The cover over a drone's flight electronics also carries two antenna masts. Sizes are from the centre of the flat deck, z upward.
- The deck's opening has sides at x = ±90 mm and bowed ends at y = ±143 mm.
- M3 threads in the deck at (±56, ±161) mm.
- Battery trays rise 17 mm from the deck, from x = ±100 mm outward and between y = ±60 mm.
- Two oval lugs, 5.5 mm high, locate it: 30 × 12 mm at y = −165 mm and 42 × 12 mm at y = +165 mm. The compass on the masts must never be fitted backwards.
- A 3 mm foam seal under its edge is to be squeezed to 2 mm.
- Masts of 12 mm tube stand at x = ±24 mm, feet at z = 36 mm. A lead of 3 mm runs down each.
- Leads inside loop up to z = 16 mm.
- A hard landing puts 10 N on the mast heads, 130 mm above their seats.
- Rain; 40 a year.

Sealing, locating and holding two masts in one thin shell would take a costly mould, so at 40 a year I sinter it from PA12 and paint it.

The roof is only 1 mm thick, and the masts would flex it. Under it run two lengthwise ribs, 1.6 mm wide and 11 mm deep, directly below the masts, and a 1.2 mm cross rib. None reaches below z = 25 mm, so they stay above the leads.

Each mast sits 30 mm deep in a boss that tapers from 23 to 18 mm. The 10 N makes 1.3 N m, or 0.65 N m a mast, which over a 20 mm couple presses with 33 N. The seats are 12.5 mm wide for a bonded fit, with a 7 mm hole for the lead.

A 2 mm flange, 199 × 340 mm, carries the seal. Notches in its ends clear the lugs by 0.6 mm, and the wider lug will not enter the narrow notch. Stops 2 mm high around the screw holes set the squeeze, but only near the screws, and with the four at the ends alone the sides would have none for 322 mm. Foam 4 mm wide that takes 30 kPa lifts the two sides with 0.24 N/mm, which would then bow the whole shell (about 37,000 mm⁴, 1,700 MPa) by 0.5 mm. As the foam eased, about a third of the 1 mm squeeze would be lost midway, and more where the thin sides splay. So the flange has four ears with the same stops and holes at (±106, ±80) mm, just past the trays, and is 222 mm wide over them. With 160 mm between ears the shell bows by 0.03 mm. Each ear holds down 15 N, 5 mm from the edge of its stop; at 20 mm wide it gives by 0.03 mm.

The sides lean inward by 0.62 mm for each mm of height, so the foam also pushes each foot outward, with 0.075 N/mm. Against this the flange reaches inward to x = ±80 mm along the sides, which leaves 160 mm between for the leads. At 19.5 mm wide, and running on past the ears, it yields by 0.1 mm, which lifts the foot by 0.06 mm. In all, about 0.12 mm of the 1 mm squeeze is lost midway.

I ask the deck's designer for four more M3 threads, at (±106, ±80) mm.

The part in CadQuery (millimetres):

```python
"""Canopy. The deck lies at z = 264."""

import cadquery as cq

CLEAR = {2: 2.4, 2.5: 2.9, 3: 3.4}  # clearance holes
LEAD_IN = 0.4
PRINT_PLAY = 0.25  # on each side of a sintered fit
DECK = 264
CATCH_Y = 165
CATCH_W = 30
CATCH_D = 12
TAIL_CATCH_W = 42  # wider, so that the canopy and its compass fit one way only
CANOPY_TOP, CANOPY_EDGE, CANOPY_WALL, FLANGE_T = 301, 7, 1, 2
MAST_RIB, CROSS_RIB = (1.6, 12), (1.2, 8)  # under the roof
FLANGE_PLAN = [(57, 170), (99.5, 139)]
CANOPY_FOOT, CANOPY_ROOF = (97.5, 127, 150, 5), (77, 72, 90, 14)  # half width, corner, half length, corner radius
CANOPY_SCREW = (56, 161)
SIDE_SCREW, EAR_EDGE, EAR_W = (106, 80), 5, 20  # on ears just past the battery trays
LEDGE_X = 80  # the flange reaches in to here along the sides, and keeps them from splaying
GASKET_GAP = 2
MAST_X = 24
MAST_D = 12
MAST_Z = 300
MAST_BOSS_D, MAST_BOSS_TIP, MAST_BOSS_TOP, MAST_BOSS_R = 23, 18, 330, 2.2
LEAD_HOLE = 7


def mirrored(x, y):
    """A point in all four quarters."""
    return list(dict.fromkeys((sx * x, sy * y) for sx in (1, -1) for sy in (1, -1)))


def whole_plan(quarter):
    """A closed outline from the corners of its first quarter, listed from the y axis to the x axis."""
    half = quarter + [(x, -y) for x, y in quarter[::-1]]
    return [*half, *[(-x, -y) for x, y in half]][::-1]


def level(z):
    return cq.Workplane("XY", origin=(0, 0, z))


def barrel_plan(half_width, corner, half_length, radius, inset=0.0):
    """Straight sides and bowed ends."""
    w, c, e = half_width - inset, corner - inset, half_length - inset
    return (
        cq.Sketch()
        .arc((w, c), (0, e), (-w, c))
        .segment((-w, c), (-w, -c))
        .arc((-w, -c), (0, -e), (w, -c))
        .segment((w, -c), (w, c))
        .assemble()
        .vertices()
        .fillet(radius - inset)
        .reset()
    )


def canopy_flange():
    base = level(DECK + GASKET_GAP)
    ears = (  # for the side screws
        base.pushPoints(mirrored(0, SIDE_SCREW[1]))
        .rect(2 * (SIDE_SCREW[0] + EAR_EDGE), EAR_W)
        .extrude(FLANGE_T)
    )
    flange = (
        level(DECK + GASKET_GAP)
        .polyline(whole_plan(FLANGE_PLAN))
        .close()
        .extrude(FLANGE_T)
        .edges("|Z")
        .fillet(10)
        .union(ears)
        .edges("|Z")
        .filter(lambda e: abs(e.Center().y) < SIDE_SCREW[1] + EAR_W)
        .fillet(4)
    )
    for y, width in ((-CATCH_Y, CATCH_W), (CATCH_Y, TAIL_CATCH_W)):
        flange = flange.cut(
            level(DECK + GASKET_GAP)
            .center(0, y)
            .ellipse(width / 2 + 0.6, CATCH_D / 2 + 0.6)
            .extrude(FLANGE_T)
        )
    return flange


def canopy_body(wall=0.0):
    foot = barrel_plan(*CANOPY_FOOT, 1.8 * wall)
    roof = barrel_plan(*CANOPY_ROOF, 0.6 * wall)
    return (
        cq.Workplane("XY")
        .placeSketch(
            foot.moved(cq.Location(cq.Vector(0, 0, DECK + GASKET_GAP + FLANGE_T))),
            roof.moved(cq.Location(cq.Vector(0, 0, CANOPY_TOP - wall))),
        )
        .loft()
        .faces(">Z")
        .edges()
        .fillet(CANOPY_EDGE - wall)
    )


masts = [(s * MAST_X, 0) for s in (1, -1)]
room = (
    canopy_body(CANOPY_WALL)
    .cut(level(CANOPY_TOP).rect(2 * CANOPY_FOOT[0], CROSS_RIB[0]).extrude(-CROSS_RIB[1]))
    .cut(level(CANOPY_TOP).pushPoints(masts).rect(MAST_RIB[0], 2 * CANOPY_FOOT[2]).extrude(-MAST_RIB[1]))
    .cut(level(CANOPY_TOP).pushPoints(masts).circle(LEAD_HOLE / 2 + MAST_RIB[0]).extrude(-MAST_RIB[1]))
)
opening = (
    level(DECK + GASKET_GAP)
    .placeSketch(barrel_plan(*CANOPY_FOOT, 1.8 * CANOPY_WALL))
    .extrude(FLANGE_T)
    .intersect(level(DECK + GASKET_GAP).rect(2 * LEDGE_X, 2 * CANOPY_FOOT[2]).extrude(FLANGE_T))
)
boss = cq.Solid.makeCone(MAST_BOSS_D / 2, MAST_BOSS_TIP / 2, MAST_BOSS_TOP - MAST_Z + 4)
bosses = level(MAST_Z - 4).pushPoints(masts).eachpoint(boss, useLocalCoordinates=True)

canopy = (
    canopy_body()
    .union(canopy_flange())
    .cut(room)
    .cut(opening)
    .union(bosses)
    .faces(">Z")
    .edges()
    .fillet(MAST_BOSS_R)
    .copyWorkplane(level(MAST_BOSS_TOP))
    .pushPoints(masts)
    .cboreHole(LEAD_HOLE, MAST_D + 2 * PRINT_PLAY, MAST_BOSS_TOP - MAST_Z)
    .faces(">Z")
    .edges(cq.selectors.RadiusNthSelector(0))
    .chamfer(LEAD_IN)
)

screws = mirrored(*CANOPY_SCREW) + mirrored(*SIDE_SCREW)
canopy = (
    canopy
    .union(level(DECK).pushPoints(screws).circle(3.5).extrude(GASKET_GAP))  # stops that set the gasket's squeeze
    .cut(level(DECK).pushPoints(screws).circle(CLEAR[3] / 2).extrude(GASKET_GAP + FLANGE_T))
)

result = canopy
```
